The lever of a hand arbor press acts on its pinion through this piece, which is also the shaft's bearing on the lever side. Distances run outwards along the shaft from the ram's axis.

- Frame: a 38 mm bore, free from 15 to 30.5, then a thrust face in a 43 mm spot face.
- Pinion shaft: a ground seat of 25.97 mm diameter, from 14.5 to 68, with an 8 mm cross hole at 59 for a 40 mm long spring pin.
- Lever: an 18 mm round rod, square to the shaft. It must slide through, and its near side must pass outside a base that reaches out to 70.
- An M6x12 socket screw with a 10 mm head, entered from the outer end along the axis, must clamp the lever before its head seats.
- Torque 200 Nm; the oiled bearing turns slowly, by hand.

Torque should pass by form, not by friction, so the lever bears in a cross hole and a pin joins the hub to the shaft. The lever's hole is 18.1 mm, centred at 82, which puts the rod's near side at 73, 3 mm clear of the base. The pin crosses at 59, at right angles to the lever. At the seat's radius it carries 200 Nm / 13 mm, or 15.4 kN in double shear, against about 43 kN for the standard pin.

The head is 42 mm across, which just enters the spot face and leaves 12 mm of metal on each side of the lever. The journal is 37.94 mm, for 0.06 mm of play, and its shoulder stands 0.1 mm off the thrust face.

I turn it from quenched and tempered 42CrMo4 bar, with journal and bore in one chucking so that they run true. The outer end is at 103 with a recess 1 mm deep, so the screw's tip reaches the lever with 1 mm left under its head.

The part in OpenSCAD (millimetres):

```openscad
// Hub.

$fn = 96;

SMALL_CHAMFER = 0.5;
// play of the journals and at each thrust face
RUN = 0.06;
FLOAT = 0.1;
HEAD_W = 64;
SPOT = 1.5;
BORE_D = 38;
HUB_D = 42;
HUB_END = 103;
HUB_CHAMFER = 4;
SHOULDER_AT = HEAD_W / 2 - SPOT + FLOAT;
CROSS_PIN_D = 8;
CROSS_PIN_AT = 59;
LEVER_HOLE = 18.1;
LEVER_AT = 82;
LOCK_RECESS_D = 13;
LOCK_RECESS = 1;
PINION_W = 29;
TEETH_CLEAR = 0.5;
SEAT_D = 26;
SEAT_L = 53.5;
HUB_START = PINION_W / 2 + TEETH_CLEAR;
SEAT_DEPTH = SEAT_L + 0.5;
EPS = 0.01;

// Near journal and lever head. It is slid on the pinion and pinned, so that the hob can run out
module hub_body() {
    journal_r = (BORE_D - RUN) / 2;
    rotate_extrude()
        polygon([
            [SEAT_D / 2 + SMALL_CHAMFER, HUB_START],
            [journal_r - SMALL_CHAMFER, HUB_START],
            [journal_r, HUB_START + SMALL_CHAMFER],
            [journal_r, SHOULDER_AT],
            [HUB_D / 2, SHOULDER_AT],
            [HUB_D / 2, HUB_END - HUB_CHAMFER],
            [HUB_D / 2 - HUB_CHAMFER, HUB_END],
            [0, HUB_END],
            [0, HUB_START + SEAT_DEPTH],
            [SEAT_D / 2, HUB_START + SEAT_DEPTH],
            [SEAT_D / 2, HUB_START + SMALL_CHAMFER]
        ]);
}

module cross_pin_hole() {
    translate([0, 0, CROSS_PIN_AT])
        rotate([90, 0, 0])
            cylinder(d = CROSS_PIN_D, h = 2 * HUB_D, center = true);
}

module lever_hole() {
    translate([0, 0, LEVER_AT])
        rotate([0, 90, 0])
            cylinder(d = LEVER_HOLE, h = 2 * HUB_D, center = true);
}

module lock_hole() {
    translate([0, 0, LEVER_AT])
        cylinder(d = 6, h = HUB_END - LEVER_AT + EPS);
    translate([0, 0, HUB_END - LOCK_RECESS])
        cylinder(d = LOCK_RECESS_D, h = LOCK_RECESS + EPS);
}

module hub() {
    difference() {
        hub_body();
        cross_pin_hole();
        lever_hole();
        lock_hole();
    }
}

hub();
```
